Three Hall sensors hang from a circuit board on long thin legs, close to spinning magnets. Each needs a support that keeps it in place. Heights are measured down from the board's underside, and radii from the motor's axis.
- The sensor is 1.5 mm thick radially, 4 mm wide and 3 mm tall. Its middle is at radius 39.7, and its body lies 3.9 to 6.9 mm down.
- Three 0.45 mm square legs, 1.27 mm apart, run up into the board.
- The sensor must face outward with nothing between it and the magnets.
- The coils' tops are 5.4 mm down.
- Turning parts begin at radius 41.
- The board has two 1.4 mm holes, 5.8 mm apart, at radius 39.1, and is 1.6 mm thick.
- It works beside a winding that may reach 120 °C, with vibration.
- 1,800 a year.

The part is a few millimetres across with a pocket, a slot and two pegs. At 1,800 a year I print it in PA12 powder, many to a batch, and avoid a mould.

The block is 5.1 mm tall, so it ends 0.3 mm above the coils. It can therefore grip only the top 1.2 mm of the sensor's body, in a pocket 4.2 mm wide where the sensor is bonded. Behind the pocket is a wall of 1.05 mm, and at each side 1.7 mm.

Pocket and leg slot are both open outward and below. The sensor has a clear view of the magnets, and it goes in from below with its legs straight. The front corners stay about 0.5 mm clear of the turning parts.

Two 1.2 mm pegs enter the board's holes and stop it twisting. They are 1.4 mm long, so they end below the board's far face, and their tips are chamfered. They are 0.2 mm loose in their holes and can't hold the block up, so its top is glued to the board's underside with a glue that stands 120 °C. Without it the block would hang on the sensor's legs.

CAD program (build123d, mm):

```python
"""Hall holder. Pegged and glued to the board; the sensor is bonded in its pocket, which is open toward the magnets.

z = 0 is the block's lower end, with +z toward the board, whose underside lies on the block's top at z = 5.1.
x = 0 is the sensor's middle, at radius 39.7, with +x outward.
The sizes of plate, bearings, cover and the like are the motor's, and serve only to work out the heights of board, sensor and coils.
"""

from build123d import *

WIDTH = 38
CLAMP_GAP = 0.3  # a shaft or hub ends this much short, so that the screw clamps what sits on it
OUTPUT_BEARING, BEARING_SPAN = (35, 44, 5), 14  # 6707, clearance C3; from one to the other
ROTOR_BEARING = (15, 24, 5)  # 6802-2RS
KEY_L = 6
PLATE_T = 7.2
STAND_OFF = 0.3  # the turning flange stands this far proud of the plate's pilot
SEAL_LAND = 4  # the seal stops on the front bearing's outer ring
FLANGE_T = OUTPUT_BEARING[2] + SEAL_LAND
INPUT_RING_L = KEY_L
COVER_T = 1.9
COVER_LIP_D = 22
COVER_LIP = 0.7
COVER_L = COVER_LIP + ROTOR_BEARING[2]
THRUST_PLATE = (COVER_LIP_D, 47.6, 0.5)
SHEET_T, SHEETS = 0.35, 40
STACK_L = SHEET_T * SHEETS
COAT = 0.2
COIL_OUTER = (38.7, 6.65, 2)
PLATE_Z = WIDTH - STAND_OFF - PLATE_T
FLANGE_Z = WIDTH - FLANGE_T
HOUSING_Z = FLANGE_Z - BEARING_SPAN
INPUT_RING_Z = HOUSING_Z - INPUT_RING_L
THRUST_Z = INPUT_RING_Z - THRUST_PLATE[2]
COVER_Z = THRUST_Z - COVER_L
HUB_Z = COVER_Z + COVER_T + CLAMP_GAP
BOARD_T, SPACER_H = 1.6, 2.5
BOARD_Z = PLATE_Z - SPACER_H - BOARD_T
HALL_BODY = (1.5, 4, 3)
HALL_PITCH = 1.27
HALL_LEG = 0.45
HALL_Z = HUB_Z + STACK_L + COAT + 0.3
COIL_TOP = HUB_Z + STACK_L + COIL_OUTER[2]
HOLDER_Z = COIL_TOP + 0.3
HOLDER_BACK, HOLDER_D, HOLDER_W, HOLDER_H = -1.8, 2.4, 7.6, BOARD_Z - HOLDER_Z
HOLDER_PLAY = 0.2
PEG_X, PEG_SPAN, PEG_D, PEG_L = HOLDER_BACK + HOLDER_D / 2, 5.8, 1.2, 1.4

outward_from = (Align.MIN, Align.CENTER, Align.MIN)
with BuildPart() as holder:
    with Locations((HOLDER_BACK, 0)):
        Box(HOLDER_D, HOLDER_W, HOLDER_H, align=outward_from)
    with Locations((-HALL_BODY[0] / 2, 0)):
        Box(HOLDER_D, HALL_BODY[1] + HOLDER_PLAY, HALL_Z + HALL_BODY[2] - HOLDER_Z, align=outward_from, mode=Mode.SUBTRACT)
    with Locations((-(HALL_LEG + HOLDER_PLAY) / 2, 0)):
        Box(HOLDER_D, 2 * HALL_PITCH + HALL_LEG + HOLDER_PLAY, HOLDER_H, align=outward_from, mode=Mode.SUBTRACT)
    with BuildSketch(Plane.XY.offset(HOLDER_H)), Locations((PEG_X, 0)), GridLocations(0, PEG_SPAN, 1, 2):
        Circle(PEG_D / 2)
    extrude(amount=PEG_L)
    chamfer(holder.edges().group_by(Axis.Z)[-1], HOLDER_PLAY)

result = holder.part
```
